- Job: the upper deck of a small turntable pedestal on a toy. It ties the pedestal's uprights together and steadies it on its swivel pin.
- Datum: the swivel axis, with x forward.
- Swivel pin: 5 mm dowel, fixed; the deck turns on it by hand.
- Four radial uprights, 3 mm thick, centred on the lines at 0, 90, 180 and 270 degrees. Their outer ends are at radius 49 (0 and 180 degrees) and 47 (90 and 270). Each is notched at deck height from its inner end out to radius 36.
- Two side walls, 3 mm thick, parallel to x, outer faces 23 mm either side of the axis. Each is notched at deck height from x = 0 forward.
- A child assembles it by hand and must be able to take it apart again.
- Load: about 4 N of weight from above, plus a child's pushes. Indoors.
- 20,000 a year.

Apart from the swivel, everything that meets this deck is a 3 mm plate with a notch, so the deck is a 3 mm plate with the matching notches: routed plywood, 92 mm across. The radius of 46 mm keeps its edge just inside the uprights' ends.

Four slots run inward from the rim to radius 36, where the uprights' own notches end, so each pair halves together. Two longer slots run from the rear edge to x = 0 for the side walls, which slide in from behind.

The joints must come apart, so there is no glue. The slots are 2.95 mm wide, 0.05 under the plate, and grip by themselves. That only works if the slot width follows the measured thickness of each plywood batch. Their corners are relieved, because a round cutter would otherwise leave a fillet that keeps a square edge from seating.

The centre hole is 5.4 mm, free on the 5 mm pin. With so little load the grain can lie either way.

The model, in CadQuery:

```python
"""Top disc."""

import cadquery as cq

PLY = 3
RUNNING_HOLE = 5.4
DRY_FIT = -0.025  # on each side of a plate in a slot that grips without glue; PLY is set to each batch's measured thickness
CORNER = 0.8  # inside corners and slot reliefs are routed, not die-cut
RELIEF_INSET = 0.5
OPEN = 30  # how far an open slot is drawn past the edge
DECK_R = 46
DECK_LAP = 36  # radius at which the connectors are halved into the top disc
PEDESTAL_Y = 23


def slot(x0, x1, y0, y1):
    """A slot or mortise, its corners relieved so that a square edge seats in it."""
    wide, high = abs(x1 - x0), abs(y1 - y0)
    middle = cq.Workplane("XY", origin=((x0 + x1) / 2, (y0 + y1) / 2, 0))
    reliefs = (
        middle.rarray(wide - 2 * RELIEF_INSET, high - 2 * RELIEF_INSET, 2, 2)
        .circle(CORNER)
        .extrude(PLY, combine=False)
    )
    return middle.rect(wide, high).extrude(PLY, combine=False).union(reliefs)


def dry_slot(x0, x1, y):
    """The slot for a plate that lies from y to y + PLY."""
    return slot(x0, x1, y - DRY_FIT, y + PLY + DRY_FIT)


for_connectors = [
    dry_slot(DECK_LAP, DECK_R + OPEN, -PLY / 2).rotate((0, 0, 0), (0, 0, 1), a)
    for a in range(0, 360, 90)
]
for_sides = [dry_slot(-DECK_R - OPEN, 0, y) for y in (-PEDESTAL_Y, PEDESTAL_Y - PLY)]

result = cq.Workplane("XY").circle(DECK_R).circle(RUNNING_HOLE / 2).extrude(PLY)
for cut in for_connectors + for_sides:
    result = result.cut(cut)
```
